Design the heating conductor for one of two equal elements in series in a 16 ohm braking resistor: 8 ohm cold, 550 W on average, and stops of 12.5 kJ in under a second when it is already near 500 °C. It goes on a ceramic tube of 40 mm diameter and is welded at each end to a steel band 12 mm wide and 1.5 mm thick, centred 182 mm either side of the tube's middle. The bands' clamping ears stand out along +y or −y, so the welds belong nearer the x axis. We need 4,000 a year.

The short stop decides the wire, because its heat has to be stored in the metal. Round nichrome of 1.4 mm, 91 turns at 20.7 mm radius, is 11.84 m long: 0.00104 × 11,840 / 1.54 mm² = 8.0 ohm. It weighs about 144 g, so 12.5 kJ at 0.5 J/gK adds about 175 K. On average the wire's 521 cm² sheds just over 1 W/cm².

A pitch of 3.75 mm leaves 2.35 mm of air between turns and fills 341 mm, which ends 5 mm short of each band.

Each end leaves the helix along its tangent for 8 mm. By then the wire stands 1.5 mm further out, as high as the band, and a 2.5 mm bend turns it along the tube. It lies on the band for about 8 mm, ready for spot welding. Whole turns bring both tails to the same side, 21° off the x axis and clear of the ears.

The model, in build123d:

```python
"""Winding. 8 ohm of resistance wire."""

from math import pi, sqrt
from build123d import *

TUBE_D = 40
WIRE = 1.4
TURNS = 91
PITCH = 3.75
TAIL, TAIL_R = 13, 2.5  # the wire's ends, spot welded to the bands
BAND_T = 1.5
COIL_R = (TUBE_D + WIRE) / 2
RUN_OFF = sqrt((COIL_R + BAND_T) ** 2 - COIL_R ** 2)  # along the tangent, until the wire stands as high as the band
SIDES = (-1, 1)


def tail_corners(end):
    """The wire leaves the lower (-1) or upper (1) end of the helix along its tangent, then turns onto the band."""
    z = TURNS * PITCH / 2
    knee = z + RUN_OFF * PITCH / (2 * pi * COIL_R)
    return [(COIL_R, 0, end * z), (COIL_R, end * RUN_OFF, end * knee), (COIL_R, end * RUN_OFF, end * (knee + TAIL))]


with BuildPart() as winding:
    with BuildLine() as path:
        for end in SIDES:
            FilletPolyline(tail_corners(end), radius=TAIL_R)
        for turn in range(TURNS):
            Helix(PITCH, PITCH, COIL_R, center=(0, 0, (turn - TURNS / 2) * PITCH))
    with BuildSketch(Plane(tail_corners(-1)[-1])):
        Circle(WIRE / 2)
    sweep(path=path.wire(), is_frenet=False)

result = winding.part
```
